This is the housing of a microscope eyepiece, and it holds the glass. Measured from its open end, two lenses ground to 23.78 to 23.80 mm stand inside: the outer one ends in a flat face at 29.5 mm, and the inner one has its cylindrical edge from 15.4 to 16.6 mm. A ring with an M24.5 x 0.5 thread, lying between 9.2 and 12.6 mm, presses them toward the eye with 40 N at assembly, on a 22.5 mm circle. A barrel with the same thread, reaching 5.5 mm deep, enters after it; its flange, 25.9 mm across and 1.5 mm thick, must be centred and end flush. The light leaving the glass is 16 mm across, and the eye needs all the room beyond it. Limits are 32 mm across and 20 g, at 5 to 40 °C, with ethanol wipes. We need 50,000 a year.

Everything enters from the open end, so the bores step down from it: a 26 mm counterbore 1.5 mm deep for the flange, one M24.5 x 0.5 thread to 13 mm for both ring and barrel, a 1 mm relief, then the lens bore. A cone with its wall at 20 degrees to the axis joins relief and bore, so the lenses slide in without catching a step.

The bore is 23.83 to 23.85 mm, which leaves 0.03 to 0.07 mm of play. The glass stops on a lip 1 mm thick with a 20.5 mm opening. That clears the light and puts the seat under the 22.5 mm circle. At assembly, bending at the lip's root is 0.57 N/mm × 0.68 mm × 6 / 1² = 2.3 MPa.

Aluminium 6061-T6 at 28 mm across weighs 13 g; brass would weigh 41 g. It is turned, with seat, bore and thread in one chucking so that they share an axis, then matte black anodised.

The model, in FreeCAD:

```python
"""Body."""

import math

import FreeCAD as App
import Part
from FreeCAD import Vector

BODY_D = 28
BODY_L = 30.5
EYE_D = 20.5
LIP_T = 1
EYE_CHAMFER = 0.5
MOUTH_CHAMFER = 0.3
EDGE_BREAK = 0.1
MOUTH_D = 26  # counterbore for the barrel's collar
COLLAR_L = 1.5
LENS_D = 23.8  # +0 -0.02
LENS_BORE = LENS_D + 0.05
LEAD_ANGLE = 20  # a cone leads the lenses from the thread relief into their bore
THREAD_D = 24.5
PITCH = 0.5
THREAD_END = 13  # from the body's mouth
RELIEF_W = 2 * PITCH
BODY_RELIEF_D = THREAD_D + 0.2
LEAD_L = (BODY_RELIEF_D - LENS_BORE) / 2 / math.tan(math.radians(LEAD_ANGLE))
LIP_Z = BODY_L - LIP_T


def rim(part, d, z):
    """The round edge of diameter d at height z."""
    return [
        e for e in part.Edges
        if isinstance(e.Curve, Part.Circle) and abs(2 * e.Curve.Radius - d) + abs(e.Curve.Center.z - z) < 1e-4
    ]


body = Part.makeCylinder(BODY_D / 2, BODY_L)
for d, depth in ((EYE_D, BODY_L), (LENS_BORE, LIP_Z), (THREAD_D, THREAD_END), (MOUTH_D, COLLAR_L)):
    body = body.cut(Part.makeCylinder(d / 2, depth))
body = body.cut(Part.makeCylinder(BODY_RELIEF_D / 2, RELIEF_W, Vector(0, 0, THREAD_END)))
body = body.cut(Part.makeCone(BODY_RELIEF_D / 2, LENS_BORE / 2, LEAD_L, Vector(0, 0, THREAD_END + RELIEF_W)))
body = body.removeSplitter()
body = body.makeChamfer(EYE_CHAMFER, rim(body, BODY_D, BODY_L))
body = body.makeChamfer(MOUTH_CHAMFER, rim(body, BODY_D, 0))
body = body.makeChamfer(EDGE_BREAK, rim(body, EYE_D, BODY_L) + rim(body, MOUTH_D, 0) + rim(body, THREAD_D, COLLAR_L))

result = body
Part.show(result)
```
